A thumb lever clamps a mini bike pump onto the tyre valve by driving a plunger forward 1.6 mm against as much as 400 N, and it must then stay locked by itself. With its 3 mm pin as datum, the plunger's back waits 4.5 mm in front; the head's cheeks stand 13.5 mm apart inside and 18 mm outside, and their rear edge runs from 2.3 mm behind the pin at 15 mm above it, out to a corner 7 mm behind at 2.5 mm below, rounded by 6 mm, and back to 0.8 mm behind at 10 mm below. The lever swings 90°, from lying along the barrel, whose surface is 4 mm in front of the pin, to standing straight out, and stops on the cheeks both ways; the thumb should need no more than 30 N, outdoors in all weathers, on 200,000 pumps a year.

I start with the cam: one flat 4.5 mm from the pin for release and one at 6.1 mm for lock. The 3.7 mm corner between them rises to 6.23 mm, so the lever passes a 0.13 mm hump and the plunger's push then holds it.

The paddle reaches 52.5 mm below the pin. Even if the full load met the cam's largest arm, 400 × 2.4 / 52.5 = 18 N would do before friction, which is still to be tested. Its tip stands 8.5 mm off the barrel, so a thumb gets under it.

Glass-filled nylon, moulded, takes the cam load. The paddle is hollowed to a skin of about 2 mm. Shoulders cut to the cheeks' outline make the stops, but that notch thins the root, so a 1.8 mm rib in the hollow ties paddle to cam. The hub is 13.2 mm wide, and the 3 mm hole grips a grooved pin.

The part in CadQuery (millimetres):

```python
"""Lever."""

from math import copysign, cos, radians, sin
import cadquery as cq

PIN_D = 3
CHAMBER_R = 6.3
MOUTH_R = 6.75
CAM_LOW, CAM_R, LIFT = 4.5, 3.7, 1.6
PADDLE = [(-3.5, 0, 7.7, 8.7, 6), (-14, -0.4, 7.6, 8, 4.5), (-26, 0, 6.5, 7.6, 4), (-37, 0.4, 5.2, 7.5, 4),
          (-45, 1.8, 5.6, 6.6, 3.5), (-50, 3.4, 6.4, 4.6, 3), (-52.5, 4.5, 6.3, 1.8, 2.5)]
RIB_W, RIB = 1.8, [(-3, -3), (5.5, -3), (5.5, -26), (0.8, -14)]  # the rib in the paddle's hollow, and its outline in x and z


def ovals(rows):
    """A smooth body through oval sections along Z."""
    turns = [radians(a) for a in range(95, 455, 10)]
    sections = []
    for z, x0, x1, half, n in rows:
        bulge = lambda v: copysign(abs(v) ** (2 / n), v)
        points = [((x0 + x1 + (x1 - x0) * bulge(cos(t))) / 2, half * bulge(sin(t))) for t in turns]
        sections.append(cq.Workplane("XY", origin=(0, 0, z)).spline(points, periodic=True, makeWire=True).val())
    return cq.Workplane(obj=cq.Solid.makeLoft(sections))


def paddle_rib():  # it ties the paddle to the cam, across the notch that clears the cheeks
    outline = cq.Workplane("XZ").polyline(RIB).close().extrude(RIB_W, both=True)
    return cq.Workplane("ZY", origin=(6, 0, 0)).rect(60, RIB_W).extrude(10, taper=0.6).intersect(outline)


def paddle_hollow():
    hollow = cq.Workplane("XY")
    for width, z0, z1, corner in ((10.6, -45.5, -11.5, 4.5), (8.6, -20, -3.6, 1.5)):
        pocket = cq.Sketch().rect(width, z1 - z0).vertices().fillet(corner).reset()
        hollow = hollow.add(
            cq.Workplane("YZ", origin=(-5, 0, (z0 + z1) / 2)).placeSketch(pocket).extrude(12, taper=1)
        )
    outline = (
        cq.Workplane("XZ")
        .polyline([(-6, -3), (3.6, -3), (5.4, -9), (5.4, -15), (4.4, -26), (3.2, -37), (3.5, -47), (-6, -47)])
        .close()
        .extrude(7, both=True)
    )
    return hollow.combine().intersect(outline)


high = CAM_LOW + LIFT

# The shoulders clear the cheeks, and stop on them at both ends of the swing
shoulders = (
    cq.Workplane("XZ")
    .polyline([(-3, -3), (-3, -14.5), (-0.4, -14.5), (1.1, -10.1), (5.8, -4.7), (9, -3.8), (9, -3)])
    .close()
    .extrude(10, both=True)
)

# Cam: a flat for each setting, with the high point between them
cam = (
    cq.Sketch()
    .polygon([(-CAM_LOW, -3.5), (2, -7.5), (3, -10), (5.8, -10), (5.8, 0), (4, high), (-CAM_LOW, high), (-CAM_LOW, -3.5)])
    .vertices("<X")
    .fillet(CAM_R)
    .reset()
    .vertices(cq.selectors.BoxSelector((3, -1, -1), (7, high + 1, 1)))
    .fillet(1.5)
    .reset()
)

lever = (
    ovals(PADDLE)
    .cut(shoulders)
    .union(cq.Workplane("XZ").placeSketch(cam).extrude(CHAMBER_R - 0.1, both=True, taper=0.6))
    .union(cq.Workplane("XZ").circle(3).extrude(MOUTH_R - 0.15, both=True))  # hub
    .cut(cq.Workplane("XZ").circle(PIN_D / 2).extrude(8, both=True))
    .cut(paddle_hollow())
    .union(paddle_rib())
)

result = lever
```
